Floor of a drone's battery cage, 150 a year. Datum: craft's centre, y aft.

A 2.1 kg battery slides in from behind on skids at x ±46, 3 mm high; a hard landing loads it to 80 g. The tray hangs on M3 screws from ten posts at (±67, ±37), (±32, -115.5) and (±63, ±91.5). Below, a camera gimbal hangs on M3 posts at (±11, -46) and (±29, 33), whose button heads, 1.65 mm high, lie on top.

Cage panels 1 mm thick stand in it by tabs 14 mm wide and 1.4 mm long, at (±57.5, ±42) and (±20, -111.5). The battery gate, of PA12, has an M3 hinge at (-86, 99) and a 4 mm latch pin at (85, 104.5). Antennas with 6.35 mm threads go at (66, -18), (66, 48) and (66, 74), and a grommet for an 11 by 7.4 mm slot at (66, 0).

At 80 g the battery presses with 2.1 × 9.81 × 80 = 1.65 kN, and the sheet bends hardest beside its post screws. I estimate up to 380 MPa there, still to be proved by a drop. That rules out 6061 at 240 MPa, so the tray is 7075-T6, laser-cut flat.

At 1.5 mm the sheet is just thicker than the panels' 1.4 mm tabs, so they don't stick out below. The tab slots have 0.6 mm of play.

Three windows of 62 by 48 mm save mass. They stay within x ±31, inside the skids' tracks, and the strips between them carry the gimbal's screws. The skids lift the battery 1.35 mm over those heads.

The outline widens at the rear to reach hinge and latch. The latch pin drops into a slot 4.3 mm wide and 6 mm long, with its length along x. Over 30 K the PA12 gate shrinks or grows 171 × 30 × (110 - 23) × 10⁻⁶ = 0.45 mm more than the tray between hinge and latch. A round 4.3 mm hole would give the pin only 0.15 mm a side, so the pin could miss it and leave the gate unlatched. The slot gives it (6 - 4) / 2 = 1 mm a side along x, and still holds the gate to 0.15 mm a side along y.

The part in build123d (millimetres):

```python
"""Tray."""

import math
from build123d import *

M3_CLEAR = 3.4
SHEET, PANEL = 1.5, 1.0


def mirrored(x, y):
    """A point and its images in both middle planes."""
    return [(x, y), (-x, y), (-x, -y), (x, -y)]


def both_sides(*points):
    """Points on the +x side and their images."""
    return [(side * x, y) for x, y in points for side in (1, -1)]


GROMMET_SLOT = (11, 7.4)
CAGE_X = 57
CAGE_FRONT = -111
BRACKET_X = 63
BRACKET_Y = 91.5
PILLARS = mirrored(67, 37) + both_sides((32, -115.5))
TAB_L = 14
TAB_PLAY = 0.6
SIDE_TAB_Y = 42
FRONT_TAB_X = 20
HINGE = (-86, 99)
LATCH = (85, 104.5)
LATCH_SLOT = (6, 4.3)  # long in x, where the PA12 gate shrinks and grows more than the tray
TRAY_HALF = [(0, -124, 30), (74, -113.5, 7), (74, 72, 25), (92, 96, 8), (88, 112, 6)]
HARNESS_X = 66
SMA_D = 6.35
ANTENNAS = [(HARNESS_X, y) for y in (48, 74, -18)]  # two for the radio and one for the control receiver, hung below the tray
SUPPORTS = both_sides((11, -46), (29, 33))


def rounded(corners, inset=0.0):
    """The face inside anticlockwise corners (x, y, radius), set in from them by inset."""
    points, radii = [], []
    for before, corner, after in zip(corners[-1:] + corners, corners, corners[1:] + corners[:1]):
        here = Vector(corner[:2])
        a, b = (here - Vector(before[:2])).normalized(), (Vector(after[:2]) - here).normalized()
        points.append(here + Vector(-a.Y - b.Y, a.X + b.X) * (inset / (1 + a.dot(b))))
        radii.append(corner[2] and max(corner[2] - math.copysign(inset, a.cross(b).Z), 0))
    with BuildSketch() as outline:
        Polygon(*points, align=None)
        for point, radius in zip(points, radii):
            if radius:
                fillet(outline.vertices().sort_by_distance(point)[0], radius)
    return outline.sketch


def symmetric(half):
    """Corners of the +x side, from -y to +y, and their images."""
    return half + [(-x, y, r) for x, y, r in reversed(half) if x]


CAGE_FEET = PILLARS + mirrored(BRACKET_X, BRACKET_Y)


def cage_slots():
    """Slots for the tabs of the cage's panels, and one for the gimbal's leads."""
    with BuildSketch() as slots:
        with Locations(*mirrored(CAGE_X + PANEL / 2, SIDE_TAB_Y)):
            Rectangle(PANEL + TAB_PLAY, TAB_L + TAB_PLAY)
        with Locations(*both_sides((FRONT_TAB_X, CAGE_FRONT - PANEL / 2))):
            Rectangle(TAB_L + TAB_PLAY, PANEL + TAB_PLAY)
        with Locations((HARNESS_X, 0)):
            SlotOverall(*GROMMET_SLOT, rotation=90)
    return slots.sketch


with BuildPart() as tray:
    with BuildSketch():
        add(rounded(symmetric(TRAY_HALF)))
        add(cage_slots(), mode=Mode.SUBTRACT)
        with Locations(*CAGE_FEET, *SUPPORTS, HINGE):
            Circle(M3_CLEAR / 2, mode=Mode.SUBTRACT)
        with Locations(LATCH):
            SlotOverall(*LATCH_SLOT, mode=Mode.SUBTRACT)
        with Locations(*ANTENNAS):
            Circle(SMA_D / 2 + 0.1, mode=Mode.SUBTRACT)
        with Locations((0, -78), (0, -6), (0, 70)):  # lightening windows
            RectangleRounded(62, 48, 8, mode=Mode.SUBTRACT)
    extrude(amount=SHEET)

result = tray.part
```
